- Middle layer of a steering servo's case, 100,000 a year. It carries motor, angle sensor, gear pins and the output's lower bearing.
- Datum: middle of the servo's base, z up, mm. Seams at z 5 and 26.3; upper outline 40×19.4. Screws Ø2 at (±17.7, ±7.4).
- Pins Ø1.5: x −1.1 from z 19.8, 50 N; x −10.2 from z 27.8, 12 N.
- Motor: x −9.8, front z 22.1, can Ø15.5×18, 12 across flats, boss Ø5×1, keyhole Ø1.6 at y 5, pinion Ø3.84 to z 25.2.
- Sensor: x 9.7, front z 22.1, Ø13×6, bush Ø4×2.5, shaft Ø3 upward, screw Ø2 at (2.7, −4.9).
- Wheel undersides: Ø14.8, x −1.1, z 23.4, meshing with the pinion; Ø15.6, x −10.2, z 24.7, hollow Ø7.4 to z 29.8; Ø17, x 9.7, z 26.7.
- Output bush: bore 6, z 27.8–30.8, 100 N.
- Board top z 3.95, 15 wide, x −17 to 15, necked to 13.4 wide beyond x 13.2.
- Lower cover's lips: y ±7.7 to ±8.5, up to z 6.
- Lead sleeve 5.4×2.8, z 4, +x end.
- Damp, to 50 °C.

Everything hangs from or stands on one level, so the part is a 1 mm deck with walls below it, moulded in glass-filled nylon.

The pin at x −10.2 stands over the motor, only 0.4 mm off its axis. A hood over the pinion carries it, cut open toward the wheel that the pinion drives. Both pins press into 1.49 mm holes.

The output's bush turns on a hollow post of 5.92 mm, which leaves room for damp nylon to swell. At the deck 100 N on a 6.15 mm lever gives 615 / 17 = 36 MPa, even without the three ribs that brace it.

Under the deck two walls 12.1 mm apart take the motor's flats, and glue in the 0.05 mm gaps holds it. Three crush ribs centre its boss, and a peg at y 5 lets it in one way round. Four ribs end at z 3.95 to seat the board.

Lips with six crush ribs at the upper seam set the layer above true to the pins. The long screw holes are cored from both ends, so each core stays short.

The part in FreeCAD (millimetres):

```python
"""Middle case."""

import FreeCAD as App
import Part
from FreeCAD import Vector
from math import cos, radians, sin, tan

CASE_L, CASE_W, CORNER_R = 40, 19.4, 0.8  # at the upper seam
LOW_SEAM = 5
HIGH_SEAM = 26.3
DRAFT, WALL, INSIDE_R = 0.5, 1.1, 0.4
SCREW_X, SCREW_Y, COLUMN_R = 17.7, 7.4, 2.2
SCREW_D = 2
SCREW_HOLE = 2.2
SCREW_PILOT = 1.7
LIP_H, LIP_T, LIP_INSET, LIP_PLAY, LEAD_IN = 1, 0.8, 0.85, 0.05, 0.3  # the lips that set the top case on the middle case
LIP_RIBS_X, LIP_RIB_Y, LIP_GRIP = (-13, 3), 4, 0.03  # crush ribs on them take out the play
CRUSH_R, SEAT_PLAY, SEAT_GRIP = 0.35, 0.06, 0.08  # a ribbed seat is this much wider than what it holds, and its ribs this much tighter
TOP_WALL = 0.9
COVER_ROOM_W = 15.4
COVER_PLAY = 0.1
BOARD_T = 0.8
BOARD_Z = 3.15
BOARD_NECK = (1.8, 13.4)
LEDGES_X, LEDGE_Y, LEDGE_T, CHEEK_H, CHEEK_PLAY = (-0.9, 13.8), 5.7, 1.15, 0.6, 0.05  # four ribs of the middle case seat the board
MOTOR_FLATS = 12
MOTOR_L = 18
MOTOR_GAP = 0.15
MOTOR_BOSS_D = 5
MOTOR_BOSS_H = 1
KEY_Y = 5
KEY_D = 1.2
KEY_H = 0.8
CRADLE_H, CRADLE_T, GLUE_GAP = 9, 1, 0.05
POT_H = 6
POT_BUSH_D = 4
POT_BUSH_H = 2.5
POT_EAR = 8.6
POT_EAR_ANGLE = 215
POT_SHAFT_D = 3
BOARD_TOP = BOARD_Z + BOARD_T
MOTOR_Z = BOARD_TOP + MOTOR_GAP + MOTOR_L
MOTOR_CENTRES, PIN_CENTRES, OUTPUT_CENTRES = 8.7, 9.1, 10.8  # from the centre pin
OUTPUT_X = 9.7
CENTRE_X = OUTPUT_X - OUTPUT_CENTRES
FAR_X, MOTOR_X = CENTRE_X - PIN_CENTRES, CENTRE_X - MOTOR_CENTRES
CENTRE_PIN_L = 17.8
FAR_PIN_L = 9.8
PIN_TOP = 37.6
PIN_SEAT = 1.49
PIN_BOSS_D = 3.6
FAR_BOSS_D = 3.2
END_PLAY, TOP_PLAY = 0.1, 0.2  # under and over the gears
THRUST_H, WHEEL_GAP = 0.2, 0.3  # the boss under gear 1, and the gap between wheels
WHEEL_T = [1, 1.7, 3.3, 5.7]
WEB_T = 1.6
DECK_T, DECK_WALL, DECK_RIB_T = 1, 1.25, 1.2
DECK_Z = MOTOR_Z + DECK_T
GEAR1_Z = DECK_Z + THRUST_H + END_PLAY
GEAR2_Z = GEAR1_Z + WHEEL_T[0] + WHEEL_GAP
OUTPUT_Z = GEAR2_Z + WHEEL_T[1] + WHEEL_GAP
HOOD_D, HOOD_ROOF_Z, HOOD_Z, HOOD_CUT, HOOD_DRAFT = 6.8, 25.6, 29.7, 1, 4  # over the motor pinion; it carries the far pin
OUTPUT_GATE_R, OUTPUT_GATE_D, GATE_NOTCH = 6, 2, 0.4  # the gate under the output wheel, and the depth of the notches that its stub passes through
BUSH_D = 9
BUSH_H = 3
JOURNAL_D = 5.92
SOCKET_H = WHEEL_T[3] - WEB_T
LOWER_BUSH_Z = OUTPUT_Z + SOCKET_H - BUSH_H
LIP_GAPS = (8.4, 5.2)  # the lips are open where the output wheel passes them, at the sides and at the end
LEAD_Z = 4
BOOT_W = 5.4
BOOT_H = 2.8
BOOT_SQUEEZE = 0.3  # the case squeezes the strain relief
SLOPE = tan(radians(DRAFT))
BASE_L = CASE_L - 2 * SLOPE * (HIGH_SEAM - LOW_SEAM)
CORNERS = [(sx * SCREW_X, sy * SCREW_Y) for sx in (-1, 1) for sy in (-1, 1)]
EAR_AT = (OUTPUT_X + POT_EAR * cos(radians(POT_EAR_ANGLE)), POT_EAR * sin(radians(POT_EAR_ANGLE)))


def top_edges(shape):
    top = max(e.CenterOfMass.z for e in shape.Edges)
    return [e for e in shape.Edges if e.CenterOfMass.z > top - 1e-4]


def drafted_box(length, width, height, centre, angle=DRAFT):
    """A level rectangle extruded up (down, if height is negative), its sides leaning in by angle as they go."""
    x, y, h = length / 2, width / 2, abs(height)
    lean = h * tan(radians(angle))
    box = Part.makeWedge(-x, 0, -y, -y + lean, -x + lean, x, h, y, y - lean, x - lean)
    box.Placement = App.Placement(centre, App.Rotation(Vector(1, 0, 0), 90 if height > 0 else -90))
    return box


def drafted_disc(radius, height, centre, angle=DRAFT):
    """A level circle extruded in the same way."""
    h = abs(height)
    return Part.makeCone(radius, radius - h * tan(radians(angle)), h, centre, Vector(0, 0, 1 if height > 0 else -1))


def case_block():
    """The outside of the case, with its rounded corners"""
    depth = HIGH_SEAM - LOW_SEAM
    x, y = CASE_L / 2 - CORNER_R, CASE_W / 2 - CORNER_R
    block = drafted_box(CASE_L, CASE_W, -depth, Vector(0, 0, HIGH_SEAM))
    squares, rounds = [], []
    for sx, sy, turn in ((1, 1, 0), (-1, 1, 90), (-1, -1, 180), (1, -1, 270)):
        square = Part.makeBox(2, 2, depth + 2, Vector(0, 0, -1))
        quarter = Part.makeCone(CORNER_R - SLOPE * depth, CORNER_R, depth, Vector(0, 0, 0), Vector(0, 0, 1), 90)
        for shape, group in ((square, squares), (quarter, rounds)):
            shape.rotate(Vector(0, 0, 0), Vector(0, 0, 1), turn)
            shape.translate(Vector(sx * x, sy * y, LOW_SEAM))
            group.append(shape)
    return block.cut(squares).fuse(rounds).removeSplitter()


def ribbed_seat(diameter, ribs, depth):
    """The hole for a round part, with crush ribs that centre it and a lead-in at z = 0"""
    r = (diameter - SEAT_GRIP) / 2 + CRUSH_R
    angles = [radians(180 / ribs + i * 360 / ribs) for i in range(ribs)]
    seat = Part.makeCylinder((diameter + SEAT_PLAY) / 2, depth)
    seat = seat.cut([Part.makeCylinder(CRUSH_R, depth, Vector(r * cos(a), r * sin(a), 0)) for a in angles])
    lead = Part.makeCone(diameter / 2 + LEAD_IN / 2 + SEAT_PLAY, diameter / 2 - LEAD_IN / 2, LEAD_IN)
    return seat.fuse(lead).removeSplitter()


def lead_notch():
    """Shared between middle case and bottom cover."""
    height = BOOT_H - BOOT_SQUEEZE
    notch = Part.makeBox(4, BOOT_W, height, Vector(BASE_L / 2 - 2, -BOOT_W / 2, LEAD_Z - height / 2))
    return notch.makeFillet(0.2, [e for e in notch.Edges if e.BoundBox.XLength > 3])


def far_pin_hood():
    """Open toward gear 1, and slim enough for that gear to pass straight down beside it"""
    height = HOOD_ROOF_Z + WALL - DECK_Z
    hood = drafted_disc(HOOD_D / 2, height, Vector(FAR_X, 0, DECK_Z), 1)
    side = drafted_box(HOOD_D + HOOD_CUT, 2 * HOOD_D, height, Vector(FAR_X + (HOOD_CUT - HOOD_D) / 2, 0, DECK_Z), 1)
    boss = drafted_disc(FAR_BOSS_D / 2, HOOD_Z - HOOD_ROOF_Z, Vector(FAR_X, 0, HOOD_ROOF_Z))
    return hood.common(side).fuse(boss).removeSplitter()


def motor_room():
    """The hollow under the deck, with the screw columns, motor cradle and potentiometer boss left standing"""
    depth, seat_h, pinion_r = MOTOR_Z - LOW_SEAM, MOTOR_BOSS_H + END_PLAY, MOTOR_BOSS_D / 2 - SEAT_GRIP
    room = drafted_box(CASE_L - 2 * (DECK_WALL - SLOPE * depth), CASE_W - 2 * (DECK_WALL - SLOPE * depth), depth, Vector(0, 0, LOW_SEAM))
    room = room.makeFillet(INSIDE_R, top_edges(room))
    room = room.cut([drafted_disc(COLUMN_R, -depth, Vector(x, y, MOTOR_Z)) for x, y in CORNERS])
    for side, width in ((-1, 2 * SCREW_Y), (1, CASE_W)):  # two cross walls take the motor by its flats
        x = MOTOR_X + side * ((MOTOR_FLATS + CRADLE_T) / 2 + GLUE_GAP)
        room = room.cut(drafted_box(CRADLE_T, width, -CRADLE_H, Vector(x, 0, MOTOR_Z)))
    room = room.cut(Part.makeCone(KEY_D / 2 - LEAD_IN / 2, KEY_D / 2, KEY_H, Vector(MOTOR_X, KEY_Y, MOTOR_Z - KEY_H)))

    pin_boss_h = PIN_TOP - CENTRE_PIN_L - WALL - MOTOR_Z
    web_l = PIN_BOSS_D / 2 + CRADLE_T / 2
    pin_boss = drafted_disc(PIN_BOSS_D / 2, pin_boss_h, Vector(CENTRE_X, 0, MOTOR_Z))
    pin_web = drafted_box(web_l, PIN_BOSS_D - WALL, pin_boss_h, Vector(CENTRE_X - web_l / 2, 0, MOTOR_Z))
    room = room.cut(pin_boss.fuse(pin_web).removeSplitter())

    ear_boss = drafted_disc(SCREW_D, -POT_H, Vector(*EAR_AT, MOTOR_Z))
    ear_web = drafted_box(CRADLE_T, CASE_W / 2, -POT_H, Vector(EAR_AT[0], EAR_AT[1] - CASE_W / 4, MOTOR_Z))
    room = room.cut(ear_boss.fuse(ear_web).removeSplitter())
    room = room.fuse(Part.makeCylinder(SCREW_PILOT / 2, POT_H, Vector(*EAR_AT, MOTOR_Z - POT_H)))

    # the motor's boss, and its pinion under the hood
    motor_at = Vector(MOTOR_X, 0, MOTOR_Z)
    room = room.fuse(ribbed_seat(MOTOR_BOSS_D, 3, seat_h).translated(motor_at))
    room = room.fuse(drafted_disc(pinion_r, HOOD_ROOF_Z - MOTOR_Z, motor_at, HOOD_DRAFT))

    # the potentiometer's bush and shaft
    pot_at = Vector(OUTPUT_X, 0, MOTOR_Z)
    room = room.fuse(Part.makeCylinder(POT_BUSH_D / 2 + 0.03, POT_BUSH_H + LEAD_IN, pot_at))
    room = room.fuse(Part.makeCone(POT_BUSH_D / 2 + LEAD_IN, POT_BUSH_D / 2, LEAD_IN, pot_at))
    room = room.fuse(Part.makeCone(POT_SHAFT_D / 2 + 0.3, POT_SHAFT_D / 2 + 0.2, LOWER_BUSH_Z + BUSH_H - END_PLAY - MOTOR_Z, pot_at))
    return room.removeSplitter()


def board_ledges():
    """Four ribs whose ends seat the board; they stand clear of the cover's lips. The two at the lead end have cheeks that centre it"""
    free_y, neck_y = COVER_ROOM_W / 2 - COVER_PLAY, BOARD_NECK[1] / 2 + CHEEK_PLAY
    width = CASE_W / 2 - TOP_WALL - LEDGE_Y
    lip_room = Part.makeBox(CASE_L, CASE_W, LOW_SEAM, Vector(-CASE_L / 2, free_y, LIP_H + TOP_PLAY))
    ledges = [drafted_box(LEDGE_T, width, BOARD_TOP - MOTOR_Z, Vector(x, LEDGE_Y + width / 2, MOTOR_Z)).cut(lip_room) for x in LEDGES_X]

    half_t = LEDGE_T / 2 - SLOPE * (MOTOR_Z - BOARD_TOP)
    outline = [(neck_y, BOARD_TOP), (neck_y, BOARD_TOP - LEAD_IN), (neck_y + LEAD_IN, BOARD_TOP - CHEEK_H), (free_y, BOARD_TOP - CHEEK_H), (free_y, BOARD_TOP)]
    points = [Vector(LEDGES_X[1] - half_t, y, z) for y, z in outline]
    cheek = Part.Face(Part.makePolygon(points + points[:1])).extrude(Vector(2 * half_t, 0, 0))
    ledges[1] = ledges[1].fuse(cheek).removeSplitter()
    return ledges + [ledge.mirror(Vector(0, 0, 0), Vector(0, 1, 0)) for ledge in ledges]


def lip_ribs():
    """Six crush ribs set the top case, and so the upper ends of the pins, true on the middle case"""
    inset = LIP_INSET - LIP_PLAY - LIP_GRIP + CRUSH_R
    along = [(x, side * (CASE_W / 2 - inset)) for x in LIP_RIBS_X for side in (-1, 1)]
    ends = [(side * (CASE_L / 2 - inset), side * LIP_RIB_Y) for side in (-1, 1)]
    rib = Part.makeCylinder(CRUSH_R, LIP_H - LEAD_IN / 2)
    rib = rib.makeChamfer(LEAD_IN / 2, top_edges(rib))
    return [rib.translated(Vector(x, y, HIGH_SEAM)) for x, y in along + ends]


def screw_cores(way):
    """The screw holes of the middle case are cored from both ends"""
    length = (HIGH_SEAM - LOW_SEAM) / 2
    return [Part.makeCone(SCREW_HOLE / 2, SCREW_HOLE / 2 + SLOPE * length, length, Vector(x, y, LOW_SEAM + length), Vector(0, 0, way)) for x, y in CORNERS]


case = case_block()

# a lip along each side, between the columns
lip_l, lip_w = CASE_L - 2 * LIP_INSET, CASE_W - 2 * LIP_INSET
lip = Part.makeBox(lip_l, lip_w, LIP_H, Vector(-lip_l / 2, -lip_w / 2, HIGH_SEAM))
clear = COLUMN_R + COVER_PLAY
lip = lip.cut([Part.makeBox(2 * clear, 2 * clear, LIP_H, Vector(x - clear, y - clear, HIGH_SEAM)) for x, y in CORNERS])
lip = lip.cut(Part.makeBox(LIP_GAPS[0], CASE_W, LIP_H, Vector(OUTPUT_X - LIP_GAPS[0] / 2, -CASE_W / 2, HIGH_SEAM)))
lip = lip.cut(Part.makeBox(CASE_L / 2, LIP_GAPS[1], LIP_H, Vector(OUTPUT_X, -LIP_GAPS[1] / 2, HIGH_SEAM)))
case = case.fuse(lip.Solids).removeSplitter()
case = case.makeChamfer(LEAD_IN / 2, top_edges(case))
case = case.fuse(lip_ribs()).removeSplitter()

# the gear deck lies below the seam
tray_h = HIGH_SEAM + LIP_H - DECK_Z
tray = drafted_box(CASE_L - 2 * (LIP_INSET + LIP_T), CASE_W - 2 * (LIP_INSET + LIP_T), -tray_h, Vector(0, 0, HIGH_SEAM + LIP_H))
tray = tray.cut([Part.makeCone(COLUMN_R + SLOPE * tray_h, COLUMN_R, tray_h, Vector(x, y, DECK_Z)) for x, y in CORNERS])
case = case.cut(tray)
case = case.fuse(far_pin_hood())
case = case.fuse(Part.makeCylinder(PIN_BOSS_D / 2, THRUST_H, Vector(CENTRE_X, 0, DECK_Z))).removeSplitter()

# ribs that brace the output's boss
rib_l = CASE_L / 2 - DECK_WALL - OUTPUT_X
cross_rib = drafted_box(DECK_RIB_T, CASE_W - 2 * DECK_WALL, HIGH_SEAM - DECK_Z, Vector(OUTPUT_X, 0, DECK_Z))
end_rib = drafted_box(rib_l, DECK_RIB_T, HIGH_SEAM - DECK_Z, Vector(OUTPUT_X + rib_l / 2, 0, DECK_Z))
case = case.fuse(cross_rib.fuse(end_rib).removeSplitter()).removeSplitter()

# the output wheel's gate passes over the two cross ribs
gate_top = OUTPUT_GATE_D / 2 + LEAD_IN + GATE_NOTCH
gate_low = gate_top - GATE_NOTCH
for side in (-1, 1):
    outline = [(-gate_top, 0), (-gate_low, -GATE_NOTCH), (gate_low, -GATE_NOTCH), (gate_top, 0)]
    points = [Vector(OUTPUT_X - DECK_RIB_T, side * OUTPUT_GATE_R + y, HIGH_SEAM + z) for y, z in outline]
    case = case.cut(Part.Face(Part.makePolygon(points + points[:1])).extrude(Vector(2 * DECK_RIB_T, 0, 0)))

# gussets: their tops keep the lower bush in
gusset_top = LOWER_BUSH_Z - 2 * END_PLAY
gusset_l = BUSH_D / 2 - LEAD_IN
cross_gusset = drafted_box(1, 2 * gusset_l, gusset_top - HIGH_SEAM, Vector(OUTPUT_X, 0, HIGH_SEAM))
end_gusset = drafted_box(gusset_l, 1, gusset_top - HIGH_SEAM, Vector(OUTPUT_X + gusset_l / 2, 0, HIGH_SEAM))
case = case.fuse(cross_gusset.fuse(end_gusset).removeSplitter()).removeSplitter()

# the output's lower journal
journal = Part.makeCone(JOURNAL_D / 2 + 0.05, JOURNAL_D / 2, gusset_top - DECK_Z, Vector(OUTPUT_X, 0, DECK_Z))
journal = journal.fuse(Part.makeCylinder(JOURNAL_D / 2, LOWER_BUSH_Z + BUSH_H - END_PLAY - gusset_top, Vector(OUTPUT_X, 0, gusset_top)))
journal = journal.makeChamfer(LEAD_IN, top_edges(journal))
case = case.fuse(journal).removeSplitter()

for x, length, mouth in ((CENTRE_X, CENTRE_PIN_L, DECK_Z + THRUST_H), (FAR_X, FAR_PIN_L, HOOD_Z)):
    case = case.cut(Part.makeCylinder(PIN_SEAT / 2, mouth - PIN_TOP + length, Vector(x, 0, PIN_TOP - length)))
    case = case.cut(Part.makeCone(PIN_SEAT / 2, (PIN_SEAT + LEAD_IN) / 2, LEAD_IN / 2, Vector(x, 0, mouth - LEAD_IN / 2)))
case = case.cut(motor_room())
case = case.fuse(board_ledges()).removeSplitter()
for way in (-1, 1):
    case = case.cut(screw_cores(way))
case = case.cut(lead_notch())

result = case.removeSplitter()
Part.show(result)
```
